We need the right-hand cover of a bench instrument. Measure x from the machine's centre plane, y from its front face and z from the bench. The front cover ends at y 43, where its side stands at x 269, and this panel carries that surface on to the back at y 630. The top cover's edge is at x 225.5, with its upper face at z 915; the base's top is at z 45. An aluminium side frame has its outer face at x 250, with M4 threads at y 85 and 545, z 75, 465 and 860. The rear panel's face is at y 611. Its screw heads at x 245 should be hidden, but its fittings, which reach out to x 216, must stay free. The panel carries only itself, in a room at 16 to 26 °C. Yearly need: 150, plus 150 of its mirror image for the left side.

The panel has to turn two corners, over the top and round the back, and 150 a year will not pay for an injection tool of this size. It is therefore thermoformed from ABS V0 with a 4 mm wall, then trimmed.

The formed blank is the same at both ends. Trimming one end gives the right panel and trimming the other gives the left, so one tool serves both.

The rear corner has a 45 mm radius and ends 43 mm deep, where it still leans about 2.5 degrees; the top return leans 2 degrees. That lets the part leave the tool. The rear return ends at x 226, so it hides the screws at x 245 and clears the fittings by 10 mm. Gaps to the front and top covers are 0.5 mm.

Six countersunk holes match the frame's threads. Each cone is 2.25 mm deep, which sets the M4 heads flush and leaves 1.75 mm of wall under them. The 15 mm to the frame is left for separate bonded bosses.

The part in FreeCAD (millimetres):

```python
"""Right panel.

Here x runs toward the back from the middle of the machine's depth, y runs inward
from the panel's outer face, and z runs up from the bench. So the brief's y is
x + 315, and the brief's x is 269 - y.
"""

import math
import FreeCAD as App
import Part
from FreeCAD import Vector

HEIGHT = 915
CORNER = 45
EDGE = 8
DEPTH = 630
WALL = 4
RIM = 43
DRAFT = 2
SEAM = 0.5
FOOT_H = 25
BASE_T = 20
FLOOR = FOOT_H + BASE_T
MIDDLE = DEPTH / 2
SIDE_BOSSES = [(u, z) for u in (-230, 230) for z in (75, 465, 860)]
CLEAR = {3: 3.4, 4: 4.5, 5: 5.5}


def block(x, y, z):
    return Part.makeBox(x[1] - x[0], y[1] - y[0], z[1] - z[0], Vector(x[0], y[0], z[0]))


def countersink(x, z):
    """A countersunk screw hole from the panel's outer face through the wall."""
    p = Vector(x, 0, z)
    inward = Vector(0, 1, 0)
    hole = Part.makeCylinder(CLEAR[4] / 2, WALL, p, inward)
    return hole.fuse(Part.makeCone(4.5, 2, 2.5, p, inward))


def skin(length, inset):
    """The outside of a formed cover, or with an inset its inside; the top leans by the draft."""
    half = length / 2 - inset
    body = block((-half, half), (inset, 4 * CORNER - inset), (0, HEIGHT + CORNER))
    upright = [e for e in body.Edges if e.BoundBox.ZLength > HEIGHT]
    body = body.makeFillet(CORNER - inset, upright)

    above = block((-length, length), (RIM - 4 * CORNER, RIM + 4 * CORNER), (HEIGHT - inset, 2 * HEIGHT))
    body = body.cut(above.rotated(Vector(0, RIM, HEIGHT - inset), Vector(1, 0, 0), DRAFT))

    top = max(body.Faces, key=lambda f: f.CenterOfMass.z)
    return body.makeFillet(EDGE - inset, top.Edges)


def make_right_panel():
    panel = skin(DEPTH, 0).cut(skin(DEPTH, WALL))
    panel = panel.common(block((-(MIDDLE - RIM - SEAM), DEPTH), (0, RIM), (FLOOR, 2 * HEIGHT)))
    for x, z in SIDE_BOSSES:
        panel = panel.cut(countersink(x, z))
    return panel


result = make_right_panel()
Part.show(result)
```
